Please design the lower rail of a glove box lid. It frames the window's bottom edge and carries the three magnetic catches that hold the lid shut.

Take the middle of the rail's length, its lower edge and the lid's outer face as datum. Corner pieces 20 mm square stand 850 mm apart and enter with 17 mm square legs, 18 mm long. The pane in its rubber is squeezed to 6 mm; its mid-plane is 4.5 mm behind the outer face, and it is covered from 20 to 30 mm above the lower edge, mitred to the side members.

The catches sit at -300, 0 and +300 mm, on the side facing the pane. Each is 14 mm wide, reaching from 9 to 23 mm behind the outer face, and has two 2.9 mm tapping screws 35 mm apart, 14.5 mm behind that face. Each pulls 39 N straight back, 7.5 mm above the wall it sits on. The lid is lifted by its sides. We build 300 a year.

Lifted at its ends while three magnets hold on, this rail is a beam. With 39 N at each catch the bending moment peaks at the middle: 59 x 425 - 39 x 300, about 13 N·m. A 20 mm square tube with 1.5 mm walls has a modulus of about 637 mm³, so the stress is 21 MPa, low for 6063-T6. The tube is extruded with its groove and cut to 850 mm.

The groove is 6 mm wide and 10 mm deep. Its inner lip ends 9 mm behind the outer face, just where the catches begin, so they lie flat on the tube's wall beside it. The lips are mitred at both ends.

Six 2.3 mm pilot holes go through that wall only, for the tapping screws to cut their own thread in 1.5 mm of metal. The magnets pull along the wall, which puts about 20 N of shear on each screw. They also pull 7.5 mm above it, and so tip the catch over the tube's rear edge, 5.5 mm from the screws: 39 x 7.5 / 5.5 is 53 N, or about 27 N of pull-out on each screw. Over half the hole's wall, about 5 mm², that is some 5 MPa on the thread, low as well.

The part in FreeCAD (millimetres):

```python
"""Lid bottom rail."""

import FreeCAD as App
import Part
from FreeCAD import Vector

WIDTH = 890
TUBE, WALL, LIP, GROOVE, EDGE_R = 20, 1.5, 10, 6, 1.5
CATCH_PITCH = 35
CATCH_IN = 14.5
LID_CATCH_X = (-300, 0, 300)
PILOT_29 = 2.3


def pair(pitch, middle=0):
    return [middle - pitch / 2, middle + pitch / 2]


def clear(span):
    """The length of the bar between two square corners."""
    return span - 2 * TUBE


length = clear(WIDTH)

piece = Part.makeBox(length, TUBE, TUBE, Vector(-length / 2, 0, 0))
outer_edge = [e for e in piece.Edges if e.CenterOfMass.Length < 0.01]
piece = piece.makeFillet(EDGE_R, outer_edge)
bore = TUBE - 2 * WALL
piece = piece.cut(Part.makeBox(length, bore, bore, Vector(-length / 2, WALL, WALL)))

# a groove between two square corners
end = length / 2 - LIP
lips = []
for z in (0, WALL + GROOVE):
    profile = Part.makePolygon([
        Vector(-length / 2, TUBE, z),
        Vector(length / 2, TUBE, z),
        Vector(end, TUBE + LIP, z),
        Vector(-end, TUBE + LIP, z),
        Vector(-length / 2, TUBE, z),
    ])
    lips.append(Part.Face(profile).extrude(Vector(0, 0, WALL)))
piece = piece.multiFuse(lips).removeSplitter()

for middle in LID_CATCH_X:
    for x in pair(CATCH_PITCH, middle):
        hole = Part.makeCylinder(PILOT_29 / 2, WALL, Vector(x, TUBE, CATCH_IN), Vector(0, -1, 0))
        piece = piece.cut(hole)

result = piece
Part.show(result)
```
